An adjustable end stop for a swinging arm needs a solid block that takes blows of 520 N at 14 mm from the pivot and can be clamped at any angle. It is drawn against a flat aluminium floor by an M5 screw at 14 mm radius, which comes through a slot up to 5.5 mm wide, pulls 3.5 kN and reaches 7.5 mm above the floor; a wall stands at 18 mm radius, a turning hub at 9.5 mm, with screw heads that reach 9.7 mm, and another part 10 mm above the floor. The arm's rubber face runs from 3.3 mm off its centre line at 10.2 mm along it to 4.3 mm at 16.7 mm, and must lie flat on the block when arm and screw are 34° apart, from either side. Yearly need: 6,000.

Every side can be parallel to the screw, so the block is one constant section, 8 mm high. That suits pressing and sintering in steel: the die gives the outline and a core rod the hole, and only the M5 thread is cut afterwards. Zinc protects it.

Each flank is the rubber face's own line turned by 34°, so the whole face lands at once. The block therefore widens outward, from about 5.3 to 12 mm, and still has about 1.8 mm of steel between the thread and each flank.

The back is an arc of 17.8 mm radius, 0.2 mm inside the wall, which keeps the block square as it slides. The inner arc at 10 mm clears the hub by 0.5 mm and its screw heads by 0.3 mm. Corners are rounded by 0.6 mm.

Smooth faces allow any angle. Friction under the block and under the screw's head holds 2 × 0.15 × 3,500 = 1,050 N, twice the blow.

CAD program (FreeCAD, mm):

```python
"""Stopper block. z = 0 bears on the floor. Its back follows the wall, and each flank lies flat on the bumper, the arm's rubber face."""

import math

import FreeCAD as App
import Part
from FreeCAD import Vector

M5 = 5
SLOT_R = 14
ARM_W = 3.6
ARM_R = 16.7
BUMPER_R = 10.2  # the bumper's inner end, along the arm
BUMPER_T_IN, BUMPER_T_OUT = 1.5, 2.5  # the striking faces thicken with the radius, so that they are strained evenly
BLOCK_R_IN, BLOCK_R_OUT, BLOCK_H = 10, 17.8, 8
BLOCK_CORNER = 0.6
STRIKE_ANGLE = 34  # between arm and block when they meet


def bumper_face():
    """(along the arm, across it) of the two ends of a striking face."""
    return [(BUMPER_R, ARM_W / 2 + BUMPER_T_IN), (ARM_R, ARM_W / 2 + BUMPER_T_OUT)]


strike = App.Rotation(Vector(0, 0, 1), -STRIKE_ANGLE)
inner, outer = (strike.multVec(Vector(x, y, 0)) for x, y in bumper_face())


def flank_point(radius):
    """Where the line of the flank crosses the circle of this radius."""
    along = (outer - inner).normalize()
    foot = inner - along * inner.dot(along)
    return foot + along * math.sqrt(radius**2 - foot.dot(foot))


flank = [flank_point(r) for r in (BLOCK_R_IN, BLOCK_R_OUT)]
mirrored = [Vector(p.x, -p.y, 0) for p in flank]
plan = Part.Wire([
    Part.LineSegment(flank[0], flank[1]).toShape(),
    Part.Arc(flank[1], Vector(BLOCK_R_OUT, 0, 0), mirrored[1]).toShape(),
    Part.LineSegment(mirrored[1], mirrored[0]).toShape(),
    Part.Arc(mirrored[0], Vector(BLOCK_R_IN, 0, 0), flank[0]).toShape(),
])
block = Part.Face(plan).extrude(Vector(0, 0, BLOCK_H))
corners = [e for e in block.Edges if e.BoundBox.ZLength > BLOCK_H / 2]
block = block.makeFillet(BLOCK_CORNER, corners)
block = block.cut(Part.makeCylinder(M5 / 2, BLOCK_H, Vector(SLOT_R, 0, 0)))

result = block
Part.show(result)
```
